- Lid for the recess that holds a robot's nose scanner; keeps dust and loose cables out from above.
- Datum: robot's middle for x, wheel axis for y (tail positive), floor for z.
- Recess: 136 mm wide outside, top edge at z 159, back at y −226.5. Its front edge is an arc of 594.5 mm radius centred at y 275.
- Two round bosses, 9 mm across with 2.2 mm pilot holes for 2.9 mm tapping screws, at x ±70, y −282.
- Scanner's top at z 155; a sensor nut hangs above at z 185.
- The shell's inner face may come within 0.3 mm of the recess's front edge.
- Must come off for service. 200 a year.

Nothing loads this lid, so a flat piece is enough: black ABS sheet, 3 mm thick, routed with no bending. A laser would melt its edges and give off poisonous fumes. As a separate piece it comes off for service on two screws.

Its front edge repeats the recess's 594.5 mm arc. If it stood 0.3 mm farther forward, it could touch the shell where the wall comes out thickest. At the back it ends flush with the recess.

It is 152 mm wide, which covers both bosses and goes 1.5 mm beyond them. Two 3.4 mm holes pass the tapping screws with a little play for the printed bosses. The underside lies at z 159, 4 mm over the scanner, and the top at z 162 stays well below the sensor nut.

CAD program (build123d, mm):

```python
"""Bezel roof. Shuts the well, the scanner's recess, once the scanner is in.

Here z = 0 is the lid's underside, 159 above the floor; x and y are the robot's.
"""

from build123d import *

SIDES = (1, -1)
CLEAR = {3: 3.4, 4: 4.5, 5: 5.5, 6: 6.6, 8: 9}  # clearance holes
LENGTH = 650
END_R = 600
SKIN = 3
PILLAR_L = 30
WELL_WALL = 3
WELL_GAP = 2.5
BOSS_D = 9
BOSSES = [(s * 70, -282) for s in SIDES]
CASTOR_Y = 230
ROCKER_W = 64
CRADLE_PLAY = 0.5
BUSH_T = 1
END_Y = END_R - LENGTH / 2  # centre of the nose's arc
CRADLE_HALF = ROCKER_W / 2 + BUSH_T + CRADLE_PLAY
NOSE_RIB_Y = CRADLE_HALF - CASTOR_Y
WELL_BACK = NOSE_RIB_Y - PILLAR_L

with BuildPart() as roof:
    with BuildSketch():
        with Locations((0, WELL_BACK)):
            Rectangle(2 * BOSSES[0][0] + BOSS_D + 3, LENGTH / 4, align=(Align.CENTER, Align.MAX))
        with Locations((0, END_Y)):
            Circle(END_R - SKIN - WELL_GAP, mode=Mode.INTERSECT)
    extrude(amount=WELL_WALL)
    with Locations(*BOSSES):
        Hole(CLEAR[3] / 2)

result = roof.part
```
